- Job: one of a pair that holds a small gear motor upright on the lower deck of a toy-sized robot car, one tab on each side of the gearbox.
- Deck: 3 mm sheet with a slot 12.3 mm wide for each tab, open away from the gearbox, to the edge or a 14 mm gap. Datum is the deck's top face.
- Gearbox: stands on the deck, 22.5 mm high and 18.8 mm thick, with two 3.1 mm cross holes at heights of 2.5 and 20 mm, on the slot's centreline.
- Two M3 x 30 screws with nuts pass through tab, gearbox and tab.
- Load: about 3 N of wheel load, acting 20 mm outside the gearbox, plus knocks from the side.
- There is 20 mm of free height under the deck.
- Dry indoor use; 400 a year.
- Students fit it by hand, and it mustn't pull up through the deck.

The tab has to lock into a slot and carry two screws, and all of that can be cut from flat sheet. I use 3 mm acrylic and a laser, with no bending and no second operation.

It is a T pushed up from below. The 12 mm stem has 0.3 mm of play in the slot. The head is 18 mm wide and 4 mm deep, so it catches at least 2 mm of deck on each side. Once the screws are in, the gearbox sits on top of the deck and the head bears underneath, so the tab can't move either way.

The stem rises 25 mm above the deck. That leaves 3.3 mm of acrylic over the upper hole, which matters in a brittle sheet. Both holes are 3.4 mm, so the screws find the gearbox's holes despite the play in the slot. The outer corners are rounded to 1.5 mm.

The part in build123d (millimetres):

```python
"""Motor tab. A T whose head bears under the deck; y = 0 is the deck's top."""

from build123d import *

SIDES = (-1, 1)
M3_FREE = 3.4
TT_W = 22.5
TT_HOLE_PITCH = 17.5
SHEET = 3
TAB_W, TAB_HEAD_W, TAB_HEAD_H, TAB_H = 12, 18, 4, 25

with BuildPart() as tab:
    with BuildSketch() as sketch:
        with Locations((0, -SHEET)):
            Rectangle(TAB_W, TAB_H + SHEET, align=(Align.CENTER, Align.MIN))
            Rectangle(TAB_HEAD_W, TAB_HEAD_H, align=(Align.CENTER, Align.MAX))
        levels = sketch.vertices().group_by(Axis.Y)
        fillet(levels[0] + levels[-1], SHEET / 2)
        with Locations(*[(0, (TT_W + j * TT_HOLE_PITCH) / 2) for j in SIDES]):
            Circle(M3_FREE / 2, mode=Mode.SUBTRACT)
    extrude(amount=SHEET)

result = tab.part
```
